Inside a waterproof desktop robot, one part must press the loudspeaker onto its foam seal and carry what lies above, about 100 g.

Datum: the speaker's axis and the table, y to the rear. The speaker's rim is 40 mm across, in a 40.8 mm bore. Hold its top face at 26.15 mm, where the foam is squeezed correctly. The magnet is 32 mm across and its back is at 43.15 mm. Bosses for 2 mm screws stand 28.8 mm high at (±12.7, -19.5) and (±20.8, 10.6).

Above, a deck rests at 50.4 mm, with screw holes at (±6.2, ±14.4) and 2.15 mm locating holes at (0, ±14.4), the rear one slotted. A battery lies across at 46.2 mm, on 1.5 mm foam to be squeezed to 1 mm.

In front, a sensor board stands upright with its back at y = -24.6: screws at (±7.7), 43 mm high, 1.55 mm locating holes 4.2 mm lower. The speaker's lead, with its 5.8 by 3.7 mm plug fitted, comes out near (-13.6, 9.5). The interior is dry. 20,000 a year.

The rim wants pressure all round, and the load above wants a platform over the magnet. An inverted cup gives both, in injection-moulded ABS with walls of about 2 mm.

Its open edge, 40.1 mm across, enters the bore with 0.4 mm to spare and bears on the rim. Four ears, 2.4 mm thick, land on the bosses at 28.8 mm, so the bosses set the foam's squeeze and not the screwdriver.

The ceiling is 1.5 mm thick and clears the magnet by 0.55 mm. Its top, at 45.2 mm, leaves the battery's foam the 1 mm it needs. Four screw bosses and two 2 mm pegs rise from it to the deck.

At the front, two bosses with a peg on a rib under each carry the sensor board. They point forward, across the mould's opening, so a slide forms them. A port of 6.2 by 4.2 mm passes the finished lead with its plug on.

CAD program (FreeCAD, mm):

```python
"""Speaker cup."""

import math

import FreeCAD as App
import Part
from FreeCAD import Vector


def tan(degrees):
    return math.tan(math.radians(degrees))


def spot(radius, azimuth):
    """A place in plan; the azimuth runs from the face (-y) toward +x."""
    return radius * math.sin(math.radians(azimuth)), -radius * math.cos(math.radians(azimuth))


def pair(x, y):
    return [(x, y), (-x, y)]


DRAFT = 1
PIN_DRAFT = 0.6
ROOT_R = 0.5
BOSS_D, PILOT_D, SCREW_HOLE_D, LEAD_IN = 4.5, 1.6, 2.3, 0.4  # for 2 mm thread-forming screws
SCREW_L = 8
TIP_ROOM = 0.6
PEG_D = 2
SMALL_PEG_D = 1.4
SPEAKER_RIM_T = 2
SPEAKER_SEAT_Z = 22.8
GASKET_T = 2
GASKET_SQUEEZE = 0.65
SPEAKER_Z = SPEAKER_SEAT_Z + GASKET_T - GASKET_SQUEEZE
CUP_D, CUP_WALL, CUP_CEILING, CUP_TOP, EAR_Z, EAR_T, EAR_D = 40.2, 2, 43.7, 45.2, 28.8, 2.4, 5.4
CUP_SCREWS = [spot(23.3, a) for a in (33, -33, 117, -117)]
SPEAKER_LEAD_AZIMUTH = -125
CUP_PORT = (6.2, 4.2)
CUP_PORT_R = 15.1
SENSOR_Y = -24.6
SENSOR_Z = 43
SENSOR_BOARD_T = 1.2
SENSOR_SCREW_X = 7.7
SENSOR_BOSS_L, SENSOR_PEGS, SENSOR_PEG_L, SENSOR_RIB_T = 6.6, pair(SENSOR_SCREW_X, -4.2), 2.2, 2
DECK_Z = 50.4
DECK_PEGS, DECK_PEG_L = [(0, -14.4), (0, 14.4)], 3
DECK_SCREWS = [*pair(6.2, -14.4), *pair(6.2, 14.4)]
SENSOR_PLANE = App.Placement(Vector(0, SENSOR_Y, SENSOR_Z), App.Rotation(Vector(1, 0, 0), 90))


def posts(places, root, tip, d, draft=DRAFT):
    """Round bosses or core pins along z, d across at the tip and growing toward the root."""
    grown = d / 2 + abs(tip - root) * tan(draft)
    r1, r2 = (grown, d / 2) if root < tip else (d / 2, grown)
    return [Part.makeCone(r1, r2, abs(tip - root), Vector(x, y, min(root, tip))) for x, y in places]


def roots(shape):
    """The inside corners that lie level at the ears' top, the ceiling and the cup's top."""
    edges = []
    for e in shape.Edges:
        if not isinstance(e.Curve, Part.Circle) or abs(e.Curve.Axis.z) < 0.999:
            continue
        c = e.Curve.Center
        centred = math.hypot(c.x, c.y) < 1e-3
        if centred and min(abs(c.z - EAR_Z - EAR_T), abs(c.z - CUP_CEILING)) < 1e-3:
            edges.append(e)
        elif not centred and abs(c.z - CUP_TOP) < 1e-3:
            edges.append(e)
    return edges


def pilot_depth(clamped):
    return SCREW_L - clamped + TIP_ROOM


def pilots(places, face, depth):
    """Pilot holes for the thread-forming screws, of their size half way down, with a lead-in."""
    return (posts(places, face, face - depth, PILOT_D - depth * tan(PIN_DRAFT), PIN_DRAFT)
            + posts(places, face, face - LEAD_IN, PILOT_D, 35))


def pegs(places, root, tip, d, draft=PIN_DRAFT):
    """Locating pegs along z, d across at the root, with a lead-in."""
    neck = tip - math.copysign(LEAD_IN, tip - root)
    d -= 2 * abs(neck - root) * tan(draft)
    return posts(places, root, neck, d, draft) + posts(places, neck, tip, d - 2 * LEAD_IN * tan(30), 30)


def on_sensor_plane(shapes):
    return [s.transformed(SENSOR_PLANE.toMatrix()) for s in shapes]


rim = SPEAKER_Z + SPEAKER_RIM_T
skirt = posts([(0, 0)], EAR_Z, rim, CUP_D - 2 * (EAR_Z - rim) * tan(DRAFT))[0]
cup = posts([(0, 0)], EAR_Z, CUP_TOP, CUP_D - 2 * (CUP_TOP - EAR_Z) * tan(DRAFT))[0]
cup = cup.fuse(skirt).removeSplitter()
cup = cup.makeFillet(1, [e for e in cup.Edges if e.CenterOfMass.z > CUP_TOP - 1e-3])

added = []
r = EAR_D / 2
for x, y in CUP_SCREWS:
    outline = Part.Wire([
        Part.makeLine(Vector(-4.4, -r, 0), Vector(0, -r, 0)),
        Part.Arc(Vector(0, -r, 0), Vector(r, 0, 0), Vector(0, r, 0)).toShape(),
        Part.makeLine(Vector(0, r, 0), Vector(-4.4, r, 0)),
        Part.makeLine(Vector(-4.4, r, 0), Vector(-4.4, -r, 0)),
    ])
    ear = Part.Face(outline).extrude(Vector(0, 0, EAR_T))
    turn = App.Rotation(Vector(0, 0, 1), math.degrees(math.atan2(y, x)))
    added.append(ear.transformed(App.Placement(Vector(x, y, EAR_Z), turn).toMatrix()))

added += posts(DECK_SCREWS, CUP_TOP, DECK_Z, BOSS_D)
added += posts(DECK_PEGS, CUP_TOP, DECK_Z, PEG_D)
added += pegs(DECK_PEGS, DECK_Z, DECK_Z + DECK_PEG_L, PEG_D)

sensor_bosses = []
for x in (SENSOR_SCREW_X, -SENSOR_SCREW_X):
    sensor_bosses.append(Part.makeCone(BOSS_D / 2 - 0.1, BOSS_D / 2 - 0.2, SENSOR_BOSS_L, Vector(x, 0, -SENSOR_BOSS_L)))
    sensor_bosses.append(Part.makeCylinder(BOSS_D / 2 - 0.1, 1.6, Vector(x, 0, -SENSOR_BOSS_L - 1.6)))
added += on_sensor_plane(sensor_bosses)

sensor_pegs = []  # each on a rib under its boss
rib_l = SENSOR_BOSS_L + 1
rib_r = SENSOR_RIB_T / 2
rib_tip_r = rib_r - rib_l * tan(PIN_DRAFT)
for x, y in SENSOR_PEGS:
    rib_end = Part.makeCone(rib_r, rib_tip_r, rib_l, Vector(x, y, -rib_l), Vector(0, 0, 1), 180)
    rib_end.rotate(Vector(x, y, 0), Vector(0, 0, 1), 180)
    section = Part.makePolygon([
        Vector(x - rib_r, y, -rib_l),
        Vector(x + rib_r, y, -rib_l),
        Vector(x + rib_tip_r, y, 0),
        Vector(x - rib_tip_r, y, 0),
        Vector(x - rib_r, y, -rib_l),
    ])
    sensor_pegs += [rib_end, Part.Face(section).extrude(Vector(0, -y, 0))]
sensor_pegs += pegs(SENSOR_PEGS, 0, SENSOR_PEG_L, SMALL_PEG_D)
added += on_sensor_plane(sensor_pegs)
cup = cup.multiFuse(added).removeSplitter()

removed = posts([(0, 0)], rim, CUP_CEILING, CUP_D - 2 * CUP_WALL - 2 * (CUP_TOP - EAR_Z) * tan(DRAFT))
removed += on_sensor_plane(pilots(pair(SENSOR_SCREW_X, 0), 0, pilot_depth(SENSOR_BOARD_T)))
removed += [Part.makeCylinder(SCREW_HOLE_D / 2, EAR_T, Vector(x, y, EAR_Z)) for x, y in CUP_SCREWS]
for tool in removed:
    cup = cup.cut(tool)
cup = cup.removeSplitter()
cup = cup.makeFillet(ROOT_R, roots(cup))

for tool in pilots(DECK_SCREWS, DECK_Z, DECK_Z - CUP_CEILING):
    cup = cup.cut(tool)

# passes the speaker's finished lead, with its plug
port_w, port_h = CUP_PORT
port_z = CUP_CEILING - ROOT_R
port = Part.makeBox(port_w, port_h, CUP_TOP - port_z, Vector(-port_w / 2, -CUP_PORT_R - port_h / 2, port_z))
port = port.makeFillet(0.6, [e for e in port.Edges if abs(e.Vertexes[0].Z - e.Vertexes[-1].Z) > 1])
port.rotate(Vector(0, 0, 0), Vector(0, 0, 1), SPEAKER_LEAD_AZIMUTH)
cup = cup.cut(port)

result = cup.removeSplitter()
Part.show(result)
```
